A 50 mm square steel tube with a 4 mm wall spans the two upright plates of a film slitter's unwind stand and helps to carry a guide roller; each of its ends must be joined to a plate so that it can be unscrewed, which takes 60 joints a year. From the tube's axis, the plate has M8 threads 22 mm deep at 47 mm to the front and rear and 22 mm up and down, its top edge is 90 mm above, a hose hole begins 40 mm below, and other parts begin 95 mm in front and 120 mm behind. Each end carries up to 0.6 kN, half of 60 kg of roller, axle and tube and of up to 546 N of film pull, acting 363 mm from the plate.

The tube's end is closed by a welded flange, 120 × 70 × 10 mm, that is screwed to the upright from the tube's side. Its length puts the screws beside the tube: an M8 head, 13 mm wide, then has 15.5 mm to the tube's wall, enough for the weld and a key.

The load bends the joint with 0.6 × 363 = 218 N·m. Over screws 44 mm apart in height, two on each level, that is 2.5 kN a screw. The screw pulls 22 mm from the tube's side, so half the flange's height sees 2500 × 22 / (35 × 10² / 6) = 94 N/mm², which S235 bears well at 10 mm.

Holes of 9 mm give the M8 screws 1 mm of play to meet their threads after welding. There are 13 mm from their centres to each edge, and the corners have a 5 mm radius.

The flange is laser cut from plate, holes included, and painted with the welded beam.

The part in build123d (millimetres):

```python
"""Light beam flange."""

import math
from build123d import *

CLEAR = {4: 4.5, 5: 5.5, 6: 6.6, 8: 9, 10: 11, 12: 13.5, 16: 17.5, 20: 22}  # ISO 273
LIGHT_FLANGE = (120, 70, 10)
LIGHT_SCREWS = (94, 44)


def polar(r, angle, about=(0, 0)):
    return about[0] + r * math.cos(math.radians(angle)), about[1] + r * math.sin(math.radians(angle))


def corners(w, h=None, about=(0, 0), turn=0):
    h = w if h is None else h
    return [polar(v * h / 2, turn + 90, polar(u * w / 2, turn, about)) for u in (-1, 1) for v in (-1, 1)]


def middle(span):
    return (span[0] + span[1]) / 2


def length(span):
    return span[1] - span[0]


def outline(points):
    """A closed sketch through (x, y) or (x, y, corner radius)."""
    marks = []
    for before, here, after in zip(points[-1:] + points[:-1], points, points[1:] + points[:1]):
        at = Vector(*here[:2])
        if len(here) == 2:
            marks.append([at])
            continue
        a, b = (Vector(*before[:2]) - at).normalized(), (Vector(*after[:2]) - at).normalized()
        half = math.acos(a.dot(b)) / 2
        leg = here[2] / math.tan(half)
        marks.append([at + a * leg, at + (a + b).normalized() * (here[2] / math.sin(half) - here[2]), at + b * leg])
    with BuildSketch() as sketch:
        with BuildLine():
            for mark, following in zip(marks, marks[1:] + marks[:1]):
                if len(mark) == 3:
                    ThreePointArc(*mark)
                if (mark[-1] - following[0]).length > 1e-6:
                    Line(mark[-1], following[0])
        make_face()
    return sketch.sketch


def boss(d, z, points=((0, 0),), mode=Mode.ADD):
    with Locations(*[(x, y, middle(z)) for x, y in points]):
        Cylinder(d / 2, abs(length(z)), mode=mode)


def drill(d, z, points=((0, 0),)):
    boss(d, z, points, Mode.SUBTRACT)


def plate(w, h, t, r=0, z=0, about=(0, 0), mode=Mode.ADD):
    a, b, d, c = corners(w, h, about)
    extrude(Plane.XY.offset(z) * outline([(*p, r) if r else p for p in (a, d, c, b)]), amount=t, dir=(0, 0, 1), mode=mode)


def flat(w, h, t, r=0, hole=0, points=((0, 0),)):
    with BuildPart() as piece:
        plate(w, h, t, r)
        if hole:
            drill(hole, (0, t), points)
    return piece.part


result = flat(*LIGHT_FLANGE, 5, CLEAR[8], corners(*LIGHT_SCREWS))
```
